- Hangs one corner of a drone's spray tank from a landing leg.
- Datum: the tank bolt's axis where it leaves the tank's level ledge; x outward, z up.
- Leg: 20 mm tube. Its axis passes through x = 23.0, z = 19.7 and leans 18° inward as it rises.
- An M6 bolt comes up from below and ends at z = 15.4. The 8 mm tube round it ends at z = 4.7.
- The bolt's lock nut, 10 mm across flats and up to 8 high, must not turn, and must press on that tube after nipping the tank by 0.3 mm.
- Room at the ledge: 12 mm inward, 16 mm to each side; open outward and upward. The ledge ends 15 mm outward of the bolt's axis, and the tank slopes down from there at 52° to the level. The tank's hole leaves the 8 mm tube 1 mm of play all round.
- Load: the tank's weight lies forward, so a front corner takes 32 % of 16 kg at a 3 g landing, about 150 N downward on the nut.
- One shape must serve all four corners. Height on the leg is set at assembly.
- Chemicals, rinsing; 12,000 a year.

The bolt sits 23 mm from the leg's axis, so 150 N also twists the grip by 3.5 N m. I spread that over 36 mm of leg. A slit ring with two screws, 22 mm apart, closes on the tube and lets the height be set before tightening.

At 12,000 a year, injection moulding in PA6-GF30 fits, and the material stands fertiliser and rinsing. The leg seat is cored from both ends, then drilled to 20.1 mm, because a drafted bore would grip at one place only. The ring's wall is about 2.8 mm.

The nut slides into a side pocket 10.6 mm wide, which stops it turning. Its floor lies 5 mm up, so the nut meets the tube after a 0.3 mm nip. The roof leaves about 1.5 mm over the bolt's end. Side pockets thin the block to a 3 mm web next to the ring. The shape is symmetrical enough to serve every corner.

The ring's foot is cut off level with the block's underside, at z = 0. Left square to the leg, it would dip 1.4 mm below the ledge on the bolt's side, at x = 16.3, and clear the tank's slope by only 0.1 mm. The tank can shift by 1 mm, so the foot could ride on the slope and lift the block off the ledge. Inside the ring the cut reaches only the lead-in, so the grip on the leg stays as long.

The model, in CadQuery:

```python
"""Tank clamp."""

import math
import cadquery as cq

DRAFT = 1
BORE_DRAFT = 0.55
M3_CLEAR = 3.4
SMALL_PILOT = 2.3
SKID_X = 244
SKID_Z = 20
GEAR_D = 20
SPLAY = 18
TEE_R = 13.2
TEE_EAR = (16.5, 35)
SLIT = 1.6
EAR_HALF, CLAMP_BORE = 7, 20.1
TANK_BOLT_X = 147
LEDGE_Z = 228
CLAMP_L, CLAMP_TAB = 36, 19
BUSH_D = 8


def sin(degrees):
    return math.sin(math.radians(degrees))


def cos(degrees):
    return math.cos(math.radians(degrees))


def tan(degrees):
    return math.tan(math.radians(degrees))


def rectangle(x0, x1, y0, y1):
    return [(x0, y0), (x1, y0), (x1, y1), (x0, y1)]


def parted(plane, points, half, r):
    """A prism that is drafted both ways from y = 0; r rounds its corners."""
    side = cq.Workplane(plane).polyline(points).close().extrude(half, taper=DRAFT)
    side = (
        side.edges()
        .filter(lambda e: abs(e.startPoint().y - e.endPoint().y) > 0.01)
        .fillet(r - half * tan(DRAFT))
    )
    return side.mirror("XZ", union=True)


CLAMP_STATION = (LEDGE_Z + 14 - SKID_Z) / cos(SPLAY)
RING_CENTRE = (
    SKID_X - TANK_BOLT_X - (CLAMP_STATION + 6) * sin(SPLAY),
    0,
    SKID_Z - LEDGE_Z + (CLAMP_STATION + 6) * cos(SPLAY),
)
RING_AXIS = (-sin(SPLAY), 0, cos(SPLAY))
RING_OUT = (cos(SPLAY), 0, sin(SPLAY))  # from the ring's axis toward its ears
CLAMP_RING = cq.Plane(RING_CENTRE, RING_OUT, RING_AXIS)
RING_SIDE = cq.Plane(RING_CENTRE, RING_OUT, (0, -1, 0))
RING_FRONT = cq.Plane(RING_CENTRE, (0, 1, 0), RING_OUT)
CLAMP_NUT_Z = 5


def ear_hole(z):
    """Through a slit pair of ears: clearance under the head, pilot beyond the slit."""
    x = TEE_EAR[0]
    lean = EAR_HALF * tan(BORE_DRAFT)
    clear, pilot = M3_CLEAR / 2, (SMALL_PILOT + 0.1) / 2
    return (
        cq.Workplane(CLAMP_RING)
        .workplane(offset=z)
        .polyline([
            (x, -EAR_HALF),
            (x + clear, -EAR_HALF),
            (x + clear - lean, 0),
            (x + pilot - lean, 0),
            (x + pilot, EAR_HALF),
            (x, EAR_HALF),
        ])
        .close()
        .revolve(360, (x, 0), (x, 1))
    )


def clamp_leg_core():
    end = CLAMP_L / 2 + 1
    r = (GEAR_D - 1) / 2
    lead_in = (
        cq.Workplane(RING_SIDE)
        .polyline([(0, -end), (r + 2.2, -end), (r, 2.2 - end), (r, end - 2.2), (r + 2.2, end), (0, end)])
        .close()
        .revolve(360, (0, 0), (0, 1))
    )
    wide = SLIT / 2 + 0.2
    waist = wide - end * tan(BORE_DRAFT)
    slit = (
        cq.Workplane(RING_FRONT)
        .polyline([(-wide, -end), (wide, -end), (waist, 0), (wide, end), (-wide, end), (-waist, 0)])
        .close()
        .extrude(25)
    )
    return lead_in.union(slit)


def nut_trap():
    return (
        cq.Workplane("ZX", origin=(0, -8, 0))
        .polyline(rectangle(CLAMP_NUT_Z - 0.1, CLAMP_TAB - 2, -5.3, 5.3))
        .close()
        .extrude(14, taper=BORE_DRAFT)
    )


def clamp_moulding():
    reach = RING_CENTRE[0]
    half = CLAMP_L / 2
    clamp = parted("XZ", [(-9, 0), (reach + 2, 0), (reach - 4, CLAMP_TAB + 4), (-9, CLAMP_TAB)], 8, r=2)
    clamp = clamp.cut(nut_trap())

    pocket = (
        cq.Workplane("ZX", origin=(0, -14, 0))
        .polyline([(2.5, 7.8), (CLAMP_TAB - 1, 7.8), (CLAMP_TAB - 1, 9.8), (2.5, 14.5)])
        .close()
        .extrude(12.5, taper=BORE_DRAFT)
    )
    clamp = clamp.cut(pocket).cut(pocket.mirror("XZ"))

    ring = (
        cq.Workplane(RING_SIDE)
        .polyline([(0, -half - 0.3), (TEE_R - 0.3, -half), (TEE_R - 0.3, half), (0, half + 0.3)])
        .close()
        .revolve(360, (0, 0), (0, 1))
    )
    clamp = clamp.union(ring)

    # ends the ring's foot level with the block, clear of the tank
    rise = 20 * tan(DRAFT)
    foot = (
        cq.Workplane("YZ", origin=(-20, 0, 0))
        .polyline([(-20, -5), (20, -5), (20, rise), (0, 0), (-20, rise)])
        .close()
        .extrude(60)
    )
    clamp = clamp.cut(foot)

    x = TEE_EAR[0]
    for z in (-11, 11):
        clamp = clamp.union(parted(RING_SIDE, rectangle(x - 12, x + 4.2, z - 4.2, z + 4.2), EAR_HALF, r=4))
    for z in (-11, 11):
        clamp = clamp.cut(ear_hole(z))
    return clamp.cut(clamp_leg_core())


bush_hole = cq.Workplane("XY", origin=(0, 0, -0.5)).circle((BUSH_D + 0.2) / 2).extrude(CLAMP_NUT_Z + 3.5)
leg_bore = (
    cq.Workplane(CLAMP_RING)
    .workplane(offset=-CLAMP_L / 2 - 2)
    .circle(CLAMP_BORE / 2)
    .extrude(CLAMP_L + 2.5)
)

result = clamp_moulding().cut(bush_hole).cut(leg_bore)
```
